This circuit board plugs into a desktop's motherboard and carries a network card's parts. Sizes in mm; (x, y) runs inward from the bracket's outer face and up from the slot edge.

- PCI Express x1 slot: tongue 20.3 wide from x 46.9, 1.57 thick; key notch 1.9 wide at x 59.05. Must not enter PCI slots.
- Bracket bends reach x 1.56; M3 screws at (7, 9.9) and (7, 52.3).
- Jack: 3.1 pegs at (7.7, 24±5.715); 1.2 legs at (4.65, 24±7.75); eight 0.45 tails, 1.27 pitch, centred on y 24, alternating x 14.05 and 16.59 from the top.
- Transformer: 0.5 pins, ten per row, 2.0 pitch, at x 30.2±3.81, centred on y 26.2.
- Lamp: 0.5 square leads at (6.9, 45±1.27).
- Spare capacitor site: (17.5±2.5, 34.4).
- 0.4 pitch controller, gigabit pairs.
- Cable pull 50 N through the jack's pegs and soldered legs.
- Room: x 75, y 65.
- 500,000 yearly, indoors.

The fine-pitch controller and gigabit pairs need a ground plane close below them, so this is four-layer FR4, made in panels, then routed and bevelled.

The board starts at x 1.9, 0.34 mm clear of the bracket's bends, and stops at x 67.2 with the tongue, since extra length only adds cost. Its top at y 56 leaves 2.1 mm beyond the upper screw hole. At the bracket end a 15 mm foot reaches down to y 4.5 to surround the lower hole; next to it the edge steps up to 12.75.

An 8 mm tab, 3.65 mm from the tongue, blocks a PCI slot. Bevels of 20°, 1.3 mm deep, thin the tongue's edge to 0.62 mm so that it spreads the contacts.

Holes are larger than what enters them: 3.25 mm for the pegs, 3.2 for the screws, 0.9 for the jack's tails and 0.8 for the transformer's pins. Recess corners have 0.5 mm radii for the router.

The model, in CadQuery:

```python
"""Board: x from its bracket end, which is x 1.9 in the brief, y up from the slot edge, z from the solder side."""

from math import radians, tan
import cadquery as cq

BOARD_H, BOARD_CORNER = 56, 5
INSIDE_R = 0.5  # the router's radius in the recess
SCREW_X, SCREW_YS, SCREW_HOLE = 5.1, (9.9, 52.3), 3.2
DISC_X, DISC_Y, DISC_PITCH, DISC_HOLE = 15.6, 34.4, 5, 0.8  # empty site of a disc capacitor
DISC_LEADS = [(side * DISC_PITCH / 2, 0) for side in (-1, 1)]
BOARD_T = 1.57
KEY_X, KEY_W, KEY_H = 57.15, 1.9, 8.4
TONGUE_X, TONGUE_W, TONGUE_CHAMFER = KEY_X - 12.15, 20.3, 0.5
BEVEL_DEPTH, BEVEL_ANGLE = 1.3, 20
FOOT_Y, FOOT_W, RECESS_Y = 4.5, 15, 12.75
BLOCK_W, BLOCK_GAP = 8, 3.65  # the tab that keeps the card out of a PCI slot
BOARD_L = TONGUE_X + TONGUE_W
FACE_X = KEY_X - 59.05
JACK_X, JACK_Y = FACE_X, 24  # its nose stands in the bracket's window, flush with the outer face
JACK_W = 15.3
SHIELD_T = 0.2
PEG_X = 7.7
PEG_PITCH = 11.43
PEG_HOLE = 3.25
TAIL_ROWS = (PEG_X + 6.35, PEG_X + 8.89)
TAIL_PITCH = 1.27
TAIL_HOLE = 0.9
LEG_X = PEG_X - 3.05
LEG_HOLE = 1.6
TAILS = [(TAIL_ROWS[n % 2], (3.5 - n) * TAIL_PITCH) for n in range(8)]
PEGS = [(PEG_X, side * PEG_PITCH / 2) for side in (1, -1)]
WALL_Y = (JACK_W + SHIELD_T) / 2
LEGS = [(LEG_X, side * WALL_Y) for side in (1, -1)]
TRAFO_X = 28.3
TRAFO_Y = 26.2
PIN_PITCH = 2
PIN_ROWS = 7.62
PIN_HOLE = 0.8
PINS = [(side * PIN_ROWS / 2, side * (n - 4.5) * PIN_PITCH) for side in (1, -1) for n in range(10)]
LAMP_X = -0.4
LAMP_Y = 45
LEAD_X = 5.4
LEAD_PITCH = 2.54
LEAD_HOLE = 0.9
LEADS = [(LEAD_X, side * LEAD_PITCH / 2) for side in (-1, 1)]


def board_blank():
    block_x = TONGUE_X - BLOCK_GAP - BLOCK_W
    slots = (
        cq.Workplane("XY")
        .moveTo(TONGUE_X - BLOCK_GAP / 2, 0).slot2D(2 * RECESS_Y, BLOCK_GAP, 90)
        .moveTo(KEY_X, 0).slot2D(2 * KEY_H, KEY_W, 90)
        .extrude(BOARD_T)
    )
    return (
        cq.Workplane("XY")
        .polyline([(0, FOOT_Y), (FOOT_W, FOOT_Y), (FOOT_W, RECESS_Y), (block_x, RECESS_Y), (block_x, FOOT_Y),
                   (TONGUE_X, FOOT_Y), (TONGUE_X, 0), (BOARD_L, 0), (BOARD_L, BOARD_H), (0, BOARD_H)])
        .close()
        .extrude(BOARD_T)
        .edges("|Z").filter(lambda e: abs(e.Center().y - RECESS_Y) < 1e-4).fillet(INSIDE_R)
        .edges("|Z and >X and >Y").fillet(BOARD_CORNER)
        .cut(slots)
        .edges("|Z").edges("<Y").chamfer(TONGUE_CHAMFER)
    )


drop = BEVEL_DEPTH * tan(radians(BEVEL_ANGLE))
bevels = (
    cq.Workplane("YZ")
    .polyline([(0, 0), (BEVEL_DEPTH, 0), (0, drop)]).close()
    .polyline([(0, BOARD_T), (0, BOARD_T - drop), (BEVEL_DEPTH, BOARD_T)]).close()
    .extrude(BOARD_L)
)
board = board_blank().cut(bevels)
for (x, y), places, d in [((SCREW_X, 0), [(0, y) for y in SCREW_YS], SCREW_HOLE),
                          ((JACK_X, JACK_Y), TAILS, TAIL_HOLE),
                          ((JACK_X, JACK_Y), PEGS, PEG_HOLE),
                          ((JACK_X, JACK_Y), LEGS, LEG_HOLE),
                          ((TRAFO_X, TRAFO_Y), PINS, PIN_HOLE),
                          ((LAMP_X, LAMP_Y), LEADS, LEAD_HOLE),
                          ((DISC_X, DISC_Y), DISC_LEADS, DISC_HOLE)]:
    holes = cq.Workplane("XY", origin=(x, y, 0)).pushPoints(places).circle(d / 2).extrude(BOARD_T)
    board = board.cut(holes)

result = board
```
